For the tail of a robotic mower's floating shell we need a bumper that closes the body behind the wheels. Dimensions are in mm from the ground under the drive axle's centre: x sideways, y toward the tail, z up.

It is screwed from below, with 4.2 mm screws, to four bosses of the shell with seats at ±150/170/243 and ±236/124/238, slides on from behind, and carries on the shell's surface. The tyres are 240 in diameter and reach x = ±261.

A carrying bar, 140 wide, lies at y = 176 to 194, z = 125 to 145. A hand must reach it, and two lamps at ±110/145/132 and a switch at 148/145/118 must stay free.

When the mower backs into something, the shell may move 10 mm and must then stop against the chassis wall, at y = 145.5 round z = 178. The push is about 100 N. Outdoor use; 8,000 a year.

The handle, lamps and switch decide the form: below a sloping edge, about 168 mm above the ground at the tail, the middle is left open. What remains is an upper band and a narrow leg behind each wheel, which ends 56 mm above the ground. A leg that slim would be floppy as a plain 3.2 mm skin, so its rear edge turns inward as a stiffening return.

Two pegs, 76 mm each side of centre, end 10 mm behind the chassis wall and stop the shell. They are hollow, 14 mm outside and 12 mm inside at the tip, where the wall is 1 mm. At 50 N each, the mean stress there is only 1.2 MPa. The draft thickens the wall to 1.95 mm at the skin. That is 61% of the skin's 3.2, just at the limit of about 60% above which sink marks show on the visible face. An 11 mm bore would leave 2.45 mm there, or 77%.

ASA is chosen for sunlight, and injection moulding makes skin, pegs and lugs together. The mould opens toward the tail. The four lugs therefore have slots open to the front, which need no slides and let the bumper be pushed on from behind. Where they join the skin the lugs are over 3 mm thick, about as thick as the skin itself, so they leave sink marks below the upper seam. The visible face therefore has a coarse grain, about 0.05 mm deep, which makes these hard to see. Such a grain needs about 3° of draft, so it fades out beside the wheels, ahead of y = 110, where the face has less in places. The shell's designer is asked for the same grain along the seam, so that the two surfaces match.

The part in build123d (millimetres):

```python
"""Rear bumper. Its visible face has a coarse grain, which fades out ahead of y = 110."""

import functools
import math
from build123d import *

LINE_BLENDS = (0, 14, None, 12, 13, 6, 0, 13, 6, 6, 0, 0)  # how far each corner is eased; 0 is a free curve
RIBS = [  # blend along the shell, blend of the ledge edge, points
    (0, 8, [(0, -554, 50), (0, -553, 84), (0, -550, 120), (0, -547, 140), (0, -542, 180), (0, -512, 200), (0, -455, 233), (0, -449, 300), (0, -425, 306), (0, -410, 309), (0, -392, 312), (0, -376, 314)]),
    (0, 8, [(60, -554, 50), (60, -553, 84), (60, -550, 120), (60, -547, 140), (58, -541, 180), (55, -511, 200), (50, -455, 233), (32, -449, 299), (29, -425, 305), (25, -409, 309), (16, -390, 312), (0, -372, 315)]),
    (0, 8, [(125, -551, 50), (125, -550, 84), (125, -547, 120), (123, -543, 136), (115, -535, 178), (110, -506, 200), (92, -453, 235), (58, -448, 298), (52, -423, 304), (46, -406, 308), (28, -387, 312), (0, -368, 315)]),
    (11, 8, [(176, -543, 50), (176, -542, 84), (176, -540, 119), (170, -533, 131), (156, -527, 177), (152, -500, 210), (127, -464, 248), (84, -448, 295), (74, -420, 302), (62, -402, 307), (40, -382, 312), (0, -364, 316)]),
    (0, 8, [(204, -536, 50), (204, -535, 84), (203, -533, 122), (189, -524, 132), (174, -520, 177), (166, -492, 211), (146, -457, 249), (118, -428, 278), (102, -407, 292), (86, -393, 300), (54, -372, 313), (0, -360, 316)]),
    (0, 8, [(244, -516, 50), (243, -515, 84), (241, -513, 126), (216, -508, 137), (204, -503, 177), (188, -475, 213), (166, -445, 247), (142, -418, 272), (128, -402, 285), (114, -390, 293), (68, -360, 315), (0, -355, 317)]),
    (0, 8, [(272, -487, 50), (271, -486, 84), (269, -484, 130), (238, -483, 143), (224, -476, 178), (203, -450, 217), (185, -427, 244), (168, -408, 265), (157, -397, 276), (146, -388, 284), (80, -353, 315), (0, -349, 317)]),
    (0, 8, [(287, -450, 50), (286, -450, 84), (283, -449, 134), (251, -448, 149), (233, -440, 180), (211, -420, 221), (200, -405, 243), (190, -394, 257), (182, -387, 267), (171, -383, 273), (88, -344, 316), (0, -342, 318)]),
    (12, 8, [(292, -410, 50), (291, -411, 84), (288, -412, 138), (258, -413, 154), (238, -412, 181), (214, -392, 223), (202, -378, 246), (189, -370, 267), (174, -366, 280), (163, -364, 282), (88, -336, 316), (0, -335, 318)]),
    (4, 10, [(294, -374, 50), (293, -374, 70), (291, -374, 98), (265, -367, 119), (242, -386, 184), (222, -364, 213), (203, -342, 241), (183, -346, 277), (162, -350, 290), (151, -348, 291), (85, -327, 317), (0, -327, 319)]),
    (5, 10, [(295, -356, 50), (294, -356, 70), (292, -356, 91), (266, -350, 111), (238, -374, 184), (220, -355, 206), (198, -330, 244), (180, -333, 283), (153, -340, 297), (141, -338, 297), (81, -321, 318), (0, -322, 319)]),
    (0, 10, [(296, -322, 50), (295, -322, 71), (293, -322, 96), (266, -320, 115), (239, -330, 188), (221, -322, 209), (188, -308, 256), (177, -312, 291), (136, -321, 309), (124, -320, 307), (68, -305, 319), (0, -305, 320)]),
    (0, 10, [(297, -280, 50), (296, -280, 72), (294, -280, 101), (266, -280, 119), (240, -280, 193), (220, -280, 214), (181, -275, 265), (174, -278, 297), (114, -288, 318), (103, -287, 314), (55, -278, 321), (0, -278, 321)]),
    (0, 11, [(298, -240, 50), (297, -240, 74), (295, -240, 106), (265, -244, 123), (243, -243, 198), (218, -240, 219), (177, -238, 269), (171, -240, 300), (107, -242, 322), (96, -242, 318), (50, -242, 322), (0, -242, 322)]),
    (14, 16, [(299, -200, 50), (298, -202, 75), (296, -205, 110), (264, -213, 127), (246, -205, 203), (216, -203, 223), (175, -203, 270), (168, -203, 301), (105, -203, 323), (94, -203, 319), (50, -203, 323), (0, -203, 323)]),
    (0, 28, [(299, -156, 50), (298, -152, 78), (292, -178, 152), (260, -185, 172), (251, -170, 209), (213, -166, 228), (173, -166, 271), (163, -166, 302), (104, -166, 324), (93, -166, 320), (50, -166, 324), (0, -166, 324)]),
    (0, 28, [(298, -126, 50), (297, -124, 94), (288, -146, 194), (257, -157, 206), (245, -149, 219), (206, -138, 237), (171, -136, 274), (157, -135, 302), (103, -135, 324), (92, -135, 320), (50, -135, 324), (0, -135, 324)]),
    (0, 28, [(296, -95, 50), (293, -92, 147), (282, -116, 229), (249, -118, 238), (231, -117, 246), (188, -112, 268), (167, -108, 285), (152, -105, 303), (102, -105, 324), (91, -105, 320), (50, -105, 324), (0, -105, 324)]),
    (16, 26, [(294, -58, 50), (289, -50, 200), (276, -85, 259), (242, -88, 268), (216, -89, 274), (175, -87, 282), (162, -82, 292), (145, -78, 306), (101, -75, 323), (90, -75, 320), (49, -75, 324), (0, -75, 324)]),
    (0, 22, [(291, -15, 50), (286, -12, 218), (270, -28, 268), (234, -30, 276), (205, -30, 280), (160, -30, 285), (146, -30, 296), (130, -32, 310), (98, -32, 321), (87, -32, 319), (48, -32, 323), (0, -32, 323)]),
    (0, 20, [(288, 50, 50), (283, 50, 232), (265, 50, 274), (228, 50, 280), (195, 50, 283), (146, 50, 286), (133, 50, 297), (118, 50, 309), (92, 45, 316), (81, 45, 315), (45, 45, 318), (0, 45, 318)]),
    (0, 20, [(274, 114, 50), (279, 112, 238), (260, 110, 275), (222, 108, 280), (188, 105, 283), (136, 105, 285), (125, 105, 295), (110, 103, 305), (88, 98, 311), (77, 96, 311), (42, 90, 314), (0, 85, 314)]),
    (0, 18, [(250, 158, 50), (263, 155, 232), (247, 146, 271), (212, 144, 277), (182, 145, 280), (132, 152, 283), (122, 152, 293), (107, 148, 302), (85, 136, 307), (74, 130, 308), (40, 110, 311), (0, 95, 313)]),
    (0, 16, [(218, 190, 50), (231, 192, 212), (214, 173, 262), (190, 169, 271), (168, 170, 275), (124, 179, 279), (114, 177, 291), (100, 171, 299), (79, 154, 304), (69, 146, 305), (36, 120, 310), (0, 101, 312)]),
    (0, 14, [(165, 210, 50), (168, 210, 200), (160, 195, 249), (148, 191, 261), (134, 189, 268), (101, 189, 277), (93, 185, 290), (81, 179, 298), (62, 162, 304), (54, 153, 305), (28, 127, 309), (0, 106, 312)]),
    (0, 14, [(80, 217, 50), (80, 213, 196), (76, 202, 246), (70, 198, 259), (64, 196, 267), (52, 193, 277), (48, 189, 290), (42, 183, 298), (33, 166, 304), (28, 157, 305), (15, 131, 309), (0, 110, 311)]),
    (0, 14, [(0, 217, 50), (0, 213, 196), (0, 202, 246), (0, 198, 259), (0, 196, 267), (0, 193, 277), (0, 189, 290), (0, 184, 298), (0, 167, 304), (0, 158, 305), (0, 133, 309), (0, 114, 311)]),
]
SHELL_WALL = 3.2
SEAM_GAP = 0.8
REAR_CUT = [(8, 170, 0), (8, 30, 0), (260, 30, 0), (260, 258, 0), (92, 240, 200), (43, 232, 6)]
ARCH = [(-82, 30, 0), (149, 30, 0), (119, 201.5, 34), (18, 202.8, 40), (-17, 192, 26), (-78, 109, 40)]  # level over the rear bumper's length
ARCH_BAND, ARCH_BEVEL, BAND_ENDS = 22, 1.8, [(-82, 40), (90, 202)]  # a band turns in toward each wheel, and fades out behind it
REAR_OPENING = [(161, 30, 0), (260, 30, 0), (260, 196, 0), (172, 143, 30)]
LEG_FOOT, LEG_RETURN = 56, [(221, 120, 0), (320, 120, 0), (320, 240, 0), (213, 240, 0)]  # each leg turns inward behind its wheel
REAR_SCREWS = [(150, 170, 243), (236, 124, 238)]
LUG_T = 2.6
LEG_COVE = (241, 164, 92)
REAR_GATE = Plane((0, 213.95, 172), z_dir=(0, 1, 0))
PLAN = [(96, -492, 30), (196, -378, 40), (196, 146, 30)]
LIGHT_COVE = 1.2
RIB_COVE = 1
BUMP = 10
BUMP_STOP_X = 76
TAIL_STOP, TAIL_STOP_Z = (14, 12), 178  # two hollow pegs (diameters outside and inside) meet the chassis wall before the arches reach the tyres


def oblong(w, h, r, x=0, y=0):
    return [(x + a * w / 2, y + b * h / 2, r) for a, b in ((1, -1), (1, 1), (-1, 1), (-1, -1))]


def outline(corners, grow=0):
    """A face from corners (u, v, radius) that run counter-clockwise, grown all round."""
    points, stops = [Vector(c[0], c[1]) for c in corners], []
    for a, p, b, (_, _, r) in zip(points[-1:] + points, points, points[1:] + points[:1], corners):
        come, go = (p - a).normalized(), (b - p).normalized()
        turn = math.atan2(come.cross(go).Z, come.dot(go))
        out = Vector(come.Y + go.Y, -come.X - go.X).normalized()
        p += out * (grow / math.cos(turn / 2))
        r = r and max(r + math.copysign(1, turn) * grow, 0.3)
        reach, rise = r * abs(math.tan(turn / 2)), r * (1 / math.cos(turn / 2) - 1)
        stops.append((p - come * reach, p - out * math.copysign(rise, turn), p + go * reach) if r else (p,))
    edges = []
    for stop, following in zip(stops, stops[1:] + stops[:1]):
        if len(stop) > 1:
            edges.append(Edge.make_three_point_arc(*stop))
        edges.append(Edge.make_line(stop[-1], following[0]))
    return Face(Wire(edges))


def stack(corners, levels, on=Plane.XY, ruled=True):
    """An outline lofted through levels (height, growth)."""
    return Solid.make_loft([on.offset(z).location * outline(corners, grow).outer_wire() for z, grow in levels], ruled)


def block(corners, z0, z1, draft=0, grow=0, on=Plane.XY):
    """An outline drawn from z0 to z1; it narrows on its way by the draft."""
    return stack(corners, [(z0, grow), (z1, grow - abs(z1 - z0) * math.tan(math.radians(draft)))], on)


def peg(x, y, z0, z1, d, draft=0, on=Plane.XY):
    """A round boss or hole of diameter d at z0, which narrows toward z1 by the draft."""
    height = abs(z1 - z0)
    foot = Plane(on.from_local_coords((x, y, z0)), x_dir=on.x_dir, z_dir=on.z_dir * math.copysign(1, z1 - z0))
    return Solid.make_cone(d / 2, d / 2 - height * math.tan(math.radians(draft)), height, foot) if draft else Solid.make_cylinder(d / 2, height, foot)


def inside_corners(shape, where=lambda x, y, z: True):
    """The sharp inside corners of a solid, chosen by the place of their middles."""
    faces_on = {}
    for face in shape.faces():
        for edge in face.edges():
            faces_on.setdefault(edge, []).append(face)
    corners = [(edge, edge @ 0.5, pair) for edge, pair in faces_on.items() if len(pair) == 2 and edge.length > 0.01]
    return [edge for edge, p, (a, b) in corners if where(*p) and a.normal_at(p).cross(b.normal_at(p)).dot(edge % 0.5) < -0.4]


def edges_near(shape, *places):
    """The edge whose middle lies nearest each place; a fillet runs on from it to the edges that continue it."""
    return [min(shape.edges(), key=lambda edge: (edge @ 0.5 - Vector(place)).length) for place in places]


def eased(points, blends, guide=None):
    """The control polygon of a curve that runs straight between the points and rounds each corner over its blend, measured on the guide."""
    guide, out = guide or points, []
    for k, (p, blend) in enumerate(zip(points, blends)):
        if blend:
            before, after = (p + (points[n] - p) * min(blend / (guide[n] - guide[k]).length, 1 / 3) for n in (k - 1, k + 1))
        out += [before, p, after] if blend else [p]
    return out


def flipped(p):
    return Vector(-p.X, p.Y, p.Z)


def along(line, steps):
    """Points on the cubic B-spline of a line that runs round the shell and meets its mirror image at both ends."""
    c = [flipped(line[1]), *line, flipped(line[-2]), flipped(line[-3])]
    spots = [(k // steps, k % steps / steps) for k in range((len(line) - 1) * steps + 1)]
    return [(c[i] * (1 - t) ** 3 + c[i + 1] * (3 * t**3 - 6 * t * t + 4) + c[i + 2] * (3 * (t + t * t - t**3) + 1) + c[i + 3] * t**3) / 6 for i, t in spots]


def faired(polygon):
    """The cubic B-spline of a control polygon."""
    spans = len(polygon) - 3
    return Edge.make_bspline(polygon, [0] * 3 + list(range(spans + 1)) + [spans] * 3, 3)


@functools.cache
def rib_net():
    """Control points of the left half's sections, each with the way into the shell."""
    ribs = [eased([Vector(p) for p in points], [edge if b is None else b for b in LINE_BLENDS]) for _, edge, points in RIBS]
    shoulder = [Vector(points[4]) for *_, points in RIBS]
    net = list(zip(*(along(eased(line, [rib[0] for rib in RIBS], shoulder), 2) for line in zip(*ribs))))
    wide = [[flipped(p) for p in net[1]], *net, [flipped(p) for p in net[-2]]]

    def inward(before, rib, after, k):
        if k == len(rib) - 1:
            return Vector(0, 0, -1)
        way = (rib[k + 1] - rib[max(k - 1, 0)]).cross(after[k] - before[k])
        return Vector(way.X, way.Y, way.Z if k else 0).normalized()

    return [[(p, inward(before, rib, after, k)) for k, p in enumerate(rib)] for before, rib, after in zip(wide, wide[1:], wide[2:])]


@functools.cache
def skin(depth):
    """The left half of the body, lofted this far under the outer face. Deeper bodies reach lower, so that they open the hem."""
    ribs = [[p + way * depth - Vector(0, 0, 0 if k else depth) for k, (p, way) in enumerate(rib)] for rib in rib_net()]
    face = Shell.make_loft([Wire([faired(rib)]) for rib in ribs]).face()
    hem, *middle = face.edges().sort_by(lambda e: -e.center().X)
    keel = Edge.make_line(ribs[0][0], ribs[-1][0])
    return Solid(Shell([face, Face(Wire([hem, keel])), Face(Wire([*middle, keel]))])).fix()


def across(corners, grow=0):
    """A side outline drawn through the left half."""
    return block(corners, -20, 320, grow=grow, on=Plane.YZ)


@functools.cache
def arch_bevel():
    """What is taken off the band round the left arch: lofted along the arch's edge, and open outward."""
    edge, sections = outline(ARCH).outer_wire(), []
    foot, tail = (edge.param_at_point(edge.closest_points(Vector(*end))[0]) for end in BAND_ENDS)
    outer_x = lambda p: skin(0).find_intersection_points(Axis((400, p.X, max(p.Y, LEG_FOOT)), (-1, 0, 0)))[0][0].X
    for k in range(17):
        t, faded = (foot - (foot - tail) % 1 * k / 16) % 1, max(0, k / 4 - 3) ** 2
        lip, out = edge @ t, (edge % t).rotate(Axis.Z, -90) * ARCH_BAND
        start, crease = (Vector(outer_x(p) - depth * (1 - faded) + faded, p.X, p.Y) for p, depth in ((lip, ARCH_BEVEL), (lip + out, 0)))
        high, low = (start + (crease - start) * share for share in (1.3, -0.2))
        sections.append(Wire.make_polygon([high, low, (340, low.Y, low.Z), (340, high.Y, high.Z)]))
    return Solid.make_loft(sections)


def gate_pad(gate):
    return peg(0, 0, 0, -1.2, 4, -10, gate)


def lugs(places, way):
    """Forked lugs of a bumper, which reach along y under the shell's bosses."""
    out = []
    for x, y, z in places:
        root = Plane((x, y, z), x_dir=(1, 0, 0), z_dir=(0, -way, 0))
        tip, far = (Pos(0, -way * LUG_T / 2, at) * outline(oblong(16 + at / 30, LUG_T + at / 50, 0)).outer_wire() for at in (-7, 60))
        slot = block([(x + 2.1, y - 2.4, 2), (x + 2.1, y + 2.4, 2), (x - 2.1, y + 2.4, 2), (x - 2.1, y - 2.4, 2)], z - 6, z + 1)
        mouth = block(oblong(4.6, 12, 0, x, y + way * 6), z - 6, z + 1)
        out.append(Solid.make_loft([root.location * tip, root.location * far], ruled=True) - mouth - slot)
    return out


(outside, bore), tip = TAIL_STOP, Plane((BUMP_STOP_X, PLAN[2][1] + BUMP - 0.3, TAIL_STOP_Z), x_dir=(1, 0, 0), z_dir=(0, 1, 0))
stop = peg(0, 0, 0, 70, outside, -0.5, tip) - peg(0, 0, 0, 70, bore, 0.5, tip)
with BuildPart() as bumper:
    add(skin(0))
    add(skin(SHELL_WALL) - lugs(REAR_SCREWS, -1) - stop - (across(REAR_OPENING, SHELL_WALL) & block(LEG_RETURN, 20, 260)), mode=Mode.SUBTRACT)
    add(across(REAR_CUT, -SEAM_GAP / 2), mode=Mode.INTERSECT)
    add([across(ARCH), across(REAR_OPENING), across(oblong(100, 40, 0, 150, LEG_FOOT - 20))], mode=Mode.SUBTRACT)
    add(arch_bevel(), mode=Mode.SUBTRACT)
    fillet(edges_near(bumper.part, LEG_COVE), LIGHT_COVE)
    fillet(inside_corners(bumper.part, lambda x, y, z: math.hypot(x - BUMP_STOP_X, z - TAIL_STOP_Z) < outside / 2 + 1), RIB_COVE)
    mirror(about=Plane.YZ)
    add(gate_pad(REAR_GATE))

result = bumper.part
```
